Design the piece that closes the hollow top of a pipette's thumb knob and gives the thumb a smooth face to press, with 40 N when the user is in a hurry. Measured down from the knob's rim, which is 25 mm across, the opening is 22 mm wide for the first 0.3 mm, widens to 22.9 mm at 0.85 mm, and has its floor 1.6 mm down near the wall; a post 6.4 mm across stands in the middle, level with the rim. It goes in once by hand without tools and must stay in through steam at 121 °C for 20 minutes and wipes with 70% ethanol, at 5,000 a year.

This is a snap-in lid that must take a thumb's full push, so I looked first at where 40 N goes. The dome is 1.4 mm thick in the middle and its underside lies at most 0.2 mm above the knob's post. A light push is carried by the rim; a hard one bends the dome until it lands on the post.

A spigot 21.9 mm across enters the 22 mm mouth. Its bead is 22.8 mm across, so it passes the lip with about 0.4 mm of press on each side and then sits free in the wider groove. The bead is sloped below to lead it in. The spigot is 1.5 mm long and stops 0.1 mm above the floor, so the cap seats on the rim and not on its spigot.

The outside is 24.6 mm, 0.2 mm inside the knob's edge all round, so the cap doesn't overhang the knob. Its own upper edge stands 0.7 mm above the rim, where a thumb pressing off centre would feel a sharp corner, so the cap is rounded there to a 0.5 mm radius. It is injection moulded in PP, which flexes over the lip and bears steam and ethanol.

CAD program (build123d, mm):

```python
"""Knob cap."""

from functools import cache
from build123d import *

KNOB_D = 25


@cache
def make_knob_cap():  # its bead snaps under the knob's lip
    r = KNOB_D / 2
    with BuildPart() as cap:
        with BuildSketch(Plane.XZ) as profile:
            with BuildLine():
                Polyline((0, 1.6), (0, 0.2), (r - 2.7, 0), (r - 2.6, -1.5), (r - 1.55, -1.5), (r - 1.12, -1.05), (r - 1.12, -0.82), (r - 1.56, -0.28), (r - 1.56, 0), (r - 0.2, 0), (r - 0.3, 0.7))
                TangentArc((0, 1.6), (r - 0.3, 0.7), tangent=(1, 0))
            make_face()
            fillet(profile.vertices().sort_by(Axis.X)[-2], 0.5)  # the upper edge, which the thumb feels
        revolve(axis=Axis.Z)
    return cap.part


result = make_knob_cap()
```
